A small water cylinder throws a toy boxer's punch. Its piston needs a seal that a child can fit by hand.

- Bore: moulded plastic, 8.5 mm at the mouth, narrowing 0.6 degrees a side to 8.0 mm at the floor, 23 mm down.
- Piston: a flat face with a button on it. From that face, the neck is 3.1 mm across up to 1.2 mm; the head is 4.1 mm across to 2.0 mm and ends at 2.4 mm.
- The seal's front touches the floor at rest and moves 10.9 mm toward the mouth.
- Holds 4 bar if the toy is overfilled, and must not draw air when the piston is pulled back.
- A light return spring has only 3.1 N at rest, so drag must be small.
- Tap water, with silicone oil on the bore.
- Quantity: 120,000 a year.

The bore changes by 0.23 mm over the stroke, more than a plain ring follows with little drag. I therefore use thin lips, which bend instead of being crushed. NBR suits water and silicone oil, and at 50 Shore A it stretches over the button by hand.

The cap is 3.8 mm long with two lips, about 0.65 mm thick at their tips. The front one opens toward the water and holds pressure; the rear one opens the other way and holds suction. Each is 0.45 mm larger than the widest bore it reaches, and so about 0.7 mm larger at the narrow end. Between them the body narrows until it clears the bore by at least 0.25 mm a side, so only the lips rub.

A groove across the front, 1.2 mm wide and 0.4 mm deep, lets water in behind the face while it lies on the floor. The cap is compression moulded with its parting between the lips, away from the sealing edges, and is stripped off its core.

CAD program (FreeCAD, mm):

```python
"""Arm seal."""

import math
import FreeCAD as App
import Part
from FreeCAD import Vector

PIN_DRAFT = 0.6  # degrees on pins and their holes, which taper alike; the cylinders' bores too
LUG = (9.5, -5)
TRUNNION = (45.4, 8.2)
ARM_CYLINDER = (8.5, 10.8, 23, 0.45)
FLOOR = 5.5
SEAL_T, LIP_T, LIP_FREE = 3.8, 0.75, 1.4
BUTTON = (5.4, 4.4), (1.2, 2, 2.4, SEAL_T)  # a button's neck and head under the bore; the heights of its shoulder, rim and top, and of the cap's face
PUNCH_LIMIT = 62


def polar(r, angle, about=(0, 0)):
    return about[0] + r * math.cos(math.radians(angle)), about[1] + r * math.sin(math.radians(angle))


def turn(point, angle, about=(0, 0)):
    a, b = point[0] - about[0], point[1] - about[1]
    return polar(math.hypot(a, b), math.degrees(math.atan2(b, a)) + angle, about)


def mouth(cylinder):
    return FLOOR + cylinder[2]


def bore_at(cylinder, depth):
    return cylinder[0] - 2 * depth * math.tan(math.radians(PIN_DRAFT))


def arm_stroke(punch):
    return math.dist(TRUNNION, turn(LUG, -punch)) - math.dist(TRUNNION, LUG)


HOME = FLOOR + SEAL_T
ARM_PISTON = mouth(ARM_CYLINDER) - HOME - arm_stroke(PUNCH_LIMIT)
cylinder = ARM_CYLINDER
length = ARM_PISTON
button = BUTTON
lead = 0.0

neck, head = ((cylinder[0] - under) / 2 for under in button[0])
shoulder, rim, top, face = button[1]
rear, front = ((bore_at(cylinder, length + s) + cylinder[3]) / 2 for s in (0, face))
waist = bore_at(cylinder, cylinder[2]) / 2 - 0.25


def lip(r):
    """From the face of the cap through the groove and round the lip, as (radius, distance from that face)."""
    return [(waist - LIP_T - 0.6, 0), (waist - LIP_T - 0.3, LIP_FREE), (waist - LIP_T + 0.1, LIP_FREE), (r - LIP_T + 0.1, 0.1), (r, 0.1), (r, 0.35)]


opening = [(neck, lead), (neck + lead, 0)] if lead else [(neck, 0)]
section = [(0, top), (neck + 0.1, top), (head, rim), (head, shoulder), (neck, shoulder), *opening, *lip(rear), (waist, face / 2), *((r, face - s) for r, s in reversed(lip(front))), (0, face)]
points = [Vector(r, 0, -s) for r, s in section]
cap = Part.Face(Part.makePolygon(points + points[:1])).revolve(Vector(0, 0, 0), Vector(0, 0, 1), 360)

reach = waist - LIP_T - 0.3
slot = Part.makeBox(2 * reach, 1.2, 0.4, Vector(-reach, -0.6, -face))  # lets the water past while it lies on the floor
cap = cap.cut(slot)

result = cap
Part.show(result)
```
